- Keeps two parallel metal frames of a camera cage 41 mm apart at a lower corner.
- Datum: the inner face of one frame, on the axis of its screw hole.
- Both frames are 2 mm thick, with a 2.9 mm hole on this axis. An M2.5 screw, 8 mm long, comes in from outside through each.
- The frames' outer edge is 4 mm from the axis, and a gimbal fork moves just beyond it.
- Load: at most 80 N along the axis, when a hard landing throws the camera forward.
- The cage is used outdoors and turns on motors, so mass counts.
- 120 a year.

Only the length matters much: 41 mm between two square, faced ends, so that the frames stay parallel when the screws are tight.

A 6 mm round bar stays 1 mm inside the frames' edge and leaves 1.75 mm of wall round an M2.5 thread. With 80 N on the remaining 23 mm² the stress is 3.4 MPa, so aluminium 6061-T6 is ample and light.

Each screw reaches 8 − 2 = 6 mm into the spacer. The threads are 7 mm deep, with the tap drill 1.5 mm deeper, so that a screw never bottoms before it clamps.

Each end of a sawn length is faced, chamfered by 0.3 mm, drilled and tapped on the lathe. Facing and thread come from the same chucking, which keeps them square.

CAD program (OpenSCAD, mm):

```openscad
// Cage spacer. It lies along y, with the origin midway between its ends, 20.5 mm from each frame's inner face.

$fn = 96;

lead_in = 0.3;
cage_gap = 41;
spacer_d = 6;
cage_thread = 7;
eps = 0.01;

// M2.5 threads for the cage frames in both ends of a piece that lies along y; the tap drill goes deeper.
module end_holes() {
    for (s = [1, -1])
        rotate([s * 90, 0, 0])
            translate([0, 0, -cage_gap / 2 - eps]) {
                cylinder(d = 2.5, h = cage_thread + eps);
                cylinder(d = 2.05, h = cage_thread + 1.5 + eps);
            }
}

module spacer() {
    difference() {
        rotate([90, 0, 0])
            hull() {
                cylinder(d = spacer_d, h = cage_gap - 2 * lead_in, center = true);
                cylinder(d = spacer_d - 2 * lead_in, h = cage_gap, center = true);
            }
        end_holes();
    }
}

spacer();
```
